- Upper half of a floor jack's pumping handle. The user grips its free end.
- The joint with the lower half is 663 mm from the handle's pivot. The middle of the grip must be at least 1,050 mm from the pivot.
- The lower half is a 32 mm tube, and the two should run flush.
- A steel joining spigot, 28.6 mm across, goes 45 mm into this part and must stay there. It sticks out 75 mm.
- For the van, part and spigot together may be 750 mm long.
- The free end takes a bought push-in cap for 32 mm tube with a wall of 1 to 2.5 mm.
- Load: 450 N across the grip, 1,065 mm from the pivot.
- The jack is carried by hand, so weight counts.
- 8,000 a year.

A plain tube does this job: S355, 32 mm outside to run flush with the lower half. Bending is worst where the spigot's support ends, 45 mm in. There 450 N acts 357 mm away, which is 161 Nm. With a 1.5 mm wall the tube sees 153 MPa, so a thicker one would only add weight. The 29 mm bore takes the spigot with 0.4 mm of play, and the wall suits the bought cap.

At 487 mm long it ends 1,150 mm from the pivot. A hand centred at 1,065 mm then has 85 mm of tube beyond it. With the spigot's stub the piece is 562 mm long, well within the van's limit.

The tube is sawn to length. Two opposite 7 mm holes, 8 mm from the joint end, take plug welds into the spigot. They fix it without a bead at the mouth, where the lower tube has to butt. The part is powder coated after welding.

CAD program (CadQuery, mm):

```python
"""Upper handle. z runs from the joint end, 663 mm from the handle's pivot, toward the free end."""

import cadquery as cq

HANDLE_D = 32
UPPER_WALL = 1.5
HANDLE_JOINT = 663
HANDLE_END = 1150

wall = UPPER_WALL
length = HANDLE_END - HANDLE_JOINT

tube = cq.Workplane("XY").circle(HANDLE_D / 2).circle(HANDLE_D / 2 - wall).extrude(length)

# for plug welds
holes = cq.Workplane("XZ", origin=(0, 0, 8)).circle(7 / 2).extrude(HANDLE_D, both=True)

result = tube.cut(holes)
```
